White LEDs on an upright board whose front face is at x −58.2 are to show as one pale band round the nose of a toy quadcopter. The band stands on a chin wall 1.2 thick whose top is at z 40.9, and a cap presses on it from above at z 43.2; the chin's outline bows forward to x −64.8 and turns at (−63.2, ±22) with R13 and at (−53, ±28.8) with R18 and runs on to (−47.6, ±29.1), and the band ends just ahead of the cap's cheeks, whose edges slant from x −47.45 at z 43.2 to x −47.33 at z 40.9 (x aft, z up from the floor, in mm). It meets knocks against walls, and 100,000 are needed each year.

The band has to pass light, hide the single LEDs and survive a knock on the nose. Milky polycarbonate does all three, and injection moulding makes the curved shape in one shot.

Its outer face follows the chin and lies flush with it. From z 42 upward the face leans inward as a bevel. The band is just under 3 mm thick, which leaves 3 to 4 mm to the LED board for the light to spread.

Nothing is screwed or glued. A lip 1.3 mm deep reaches down behind the chin with about 0.2 mm of play and keeps the band from moving forward, while the cap above holds it down. The ends are cut square at x −47.7, 0.25 to 0.37 mm short of the cap's cheeks, so the cap goes on freely after the band. A knock from ahead drives the band back no further than these cheeks.

CAD program (CadQuery, mm):

```python
"""Light strip."""

import math
import cadquery as cq

WALL = 1.2
DRAFT = 1.0
SHUT_OFF = 3.0
NOSE = [(-65.6, 0, 130), (-63.2, 22, 13), (-53, 28.8, 18)]  # outline of the light strip and the chin under it
STRIP_END, STRIP_Z, STRIP_W, STRIP_BEVEL = (-47.6, 29.1, 0), (40.9, 42, 43.2), 3, 1.7


def flip(corners, side):
    return [(x, side * y, *rest) for x, y, *rest in corners]


def both(half):
    """The whole outline from its right half."""
    return [*half, *flip([c for c in half if c[1]], -1)[::-1]]


def contour(corners, z=0, inset=0):
    """The lines and arcs round clockwise corners (x, y, radius) at height z, drawn in by inset."""
    points = [cq.Vector(x, y) for x, y, _ in corners]
    path = cq.Workplane("XY", origin=(0, 0, z))
    for k, p in enumerate(points):
        a = (p - points[k - 1]).normalized()
        b = (points[(k + 1) % len(points)] - p).normalized()
        p = p + cq.Vector(a.y + b.y, -a.x - b.x) * (inset / (1 + a.dot(b)))
        radius = max(corners[k][2] - inset, 0.3) if corners[k][2] else 0
        half_bend = a.getAngle(b) / 2
        run = radius * math.tan(half_bend)
        start, end = p - a * run, p + b * run
        path = path.lineTo(start.x, start.y) if k else path.moveTo(start.x, start.y)
        if radius:
            middle = p + (b - a).normalized() * (radius * (1 / math.cos(half_bend) - 1))
            path = path.threePointArc((middle.x, middle.y), (end.x, end.y))
    return path.close()


def block(corners, z0, z1, draft=0, inset=0):
    """An outline raised from z0 to z1; it narrows by the draft on the way."""
    return contour(corners, z0, inset).extrude(z1 - z0, taper=draft)


def slope(run, rise):
    return math.degrees(math.atan2(run, rise))


def nose_outline():
    return both([*NOSE, (STRIP_END[0] + 10, STRIP_END[1] + 10 * (STRIP_END[1] - NOSE[2][1]) / (STRIP_END[0] - NOSE[2][0]), 0)])


low, brow, top = STRIP_Z
strip = (
    block(nose_outline(), low, brow, slope(0.15 - 0.1, brow - low), 0.1)
    .union(block(nose_outline(), brow, top, slope(STRIP_BEVEL - 0.15, top - brow), 0.15))
    .union(block(nose_outline(), low, low - 1.3, SHUT_OFF, WALL + 0.3))  # the lip that stands behind the chin
    .cut(block(nose_outline(), low - 1.5, top + 0.1, DRAFT, STRIP_W - 0.1))
    .cut(cq.Workplane("YZ").workplane(offset=STRIP_END[0] - 0.1).rect(100, 100).extrude(20))
)

result = strip
```
